- Two of these carry the front of a robot's plastic top cover above its deck.
- From the deck's top face to the cover's underside is 110 mm.
- Below: the deck is 10 mm thick, with a 5.5 mm hole. A stainless M5 × 20 cap screw comes up through it.
- Above: the cover is 3 mm thick, with a 4.5 mm hole on the same axis. A stainless M4 × 12 screw with a 0.8 mm washer comes down through it.
- The cover is taken off often, while the posts stay on.
- Side load: 100 N at the top, when someone pushes the cover.
- Salt spray and washing down.
- We need 120 a year.

This is a plain pillar, so it starts as drawn 6061-T6 bar and only its ends are worked: faced to 110 mm, chamfered 0.5 mm and tapped. It is left bare: salt may stain it, but hardly weakens a post this thick. The threads are more at risk: salt water between stainless screws and bare aluminium corrodes them until the screws seize, and a seized M4 would unscrew the round post from its foot. So both screws go in with copper-free anti-seize grease, and the M4 gets fresh grease each time the cover goes back on.

The side load bends the post most at its foot: 100 N × 110 mm is 11 N m. A 12 mm bar with its M5 hole has a section modulus of 165 mm³, which gives 67 MPa.

The lower thread is 12 mm deep for the 10 mm of M5 screw that passes the deck. The upper one is 10 mm deep for about 8 mm of M4. The larger screw at the foot holds the post in place while the cover's smaller one is undone.

CAD program (OpenSCAD, mm):

```openscad
// Cover post.

$fn = 96;

PITCH = [[3, 0.5], [4, 0.7], [5, 0.8], [6, 1.0], [8, 1.25], [10, 1.5], [12, 1.75], [16, 1.5], [20, 1.5]];
LEAD_IN = 0.5;
CARRIER_Z = 126;
CARRIER_T = 10;
DECK_Z = CARRIER_Z + CARRIER_T;
CANOPY_TOP = 249;
CANOPY_T = 3;
EPS = 0.01;

// A hole down from z = 0, open at the top.
module drill(d, depth) {
    translate([0, 0, -depth])
        cylinder(d = d, h = depth + EPS);
}

// A blind thread, with its tapping drill three pitches deeper.
module tap(m, depth) {
    pitch = lookup(m, PITCH);
    drill(m, depth);
    drill(m - pitch, depth + 3 * pitch);
}

// A round bar along z, with both ends chamfered.
module turned(d, length, c = LEAD_IN) {
    rotate_extrude()
        polygon([
            [0, 0],
            [d / 2 - c, 0],
            [d / 2, c],
            [d / 2, length - c],
            [d / 2 - c, length],
            [0, length]
        ]);
}

COVER_POST_D = 12;
COVER_POST_L = CANOPY_TOP - CANOPY_T - DECK_Z;

module cover_post() {
    difference() {
        turned(COVER_POST_D, COVER_POST_L);
        rotate([180, 0, 0]) tap(5, 12);
        translate([0, 0, COVER_POST_L]) tap(4, 10);
    }
}

cover_post();
```
